- Closes the top of a gel mount that carries a drone's camera deck.
- Datum: the mount's axis.
- Below it lies a gel ring, 13 mm outside and 9 mm inside, on a deck with a 9 mm hole. A metal sleeve of 6 mm diameter stands in the middle and stops the cap.
- An M3 socket head screw, head 5.5 mm, clamps the cap on the sleeve.
- If the deck is thrown upward, it can pull on one mount with about 10 N. The deck must stay on even if the gel tears.
- The next mount may stand only 19 mm away, on two opposite sides.
- 900 a year, nine in each craft.

A disc of 16.6 mm diameter does the work. It covers the 13 mm gel ring with 1.8 mm to spare all round. It is also much wider than the deck's 9 mm hole, so the deck stays captive if the gel fails. Two caps 19 mm apart still have 2.4 mm between them.

The screw's clamp load goes straight down into the sleeve and doesn't bend the cap. Only the squeezed gel's light push and the deck's 10 N act on the overhang, so 1.5 mm phenolic laminate is enough. It is light, and it is routed flat without tooling, many to a sheet.

The centre hole is 3.2 mm. A small ear with a 2.5 mm hole stands out on one side, to 12 mm from the axis, and the cap is turned so that the ear points away from its neighbours.

The model, in CadQuery:

```python
"""Damper cap."""

import cadquery as cq

M3_HOLE = 3.2
CORNER_R = 1.6  # usual inside corner of a routed outline
CAP_R, CAP_T, CAP_EAR, CAP_EAR_R, CAP_EAR_HOLE = 8.3, 1.5, 9.3, 2.7, 2.5


def make_damper_cap():
    ear = cq.Workplane("XY").center(CAP_EAR, 0).circle(CAP_EAR_R).extrude(CAP_T)
    cap = cq.Workplane("XY").circle(CAP_R).extrude(CAP_T).union(ear)
    # the two inside corners between the disc and its ear
    cap = cap.edges("|Z").edges(">Y or <Y").fillet(CORNER_R)
    return (
        cap.faces(">Z")
        .workplane(origin=(0, 0, 0))
        .hole(M3_HOLE)
        .moveTo(CAP_EAR, 0)
        .hole(CAP_EAR_HOLE)
    )


result = make_damper_cap()
```
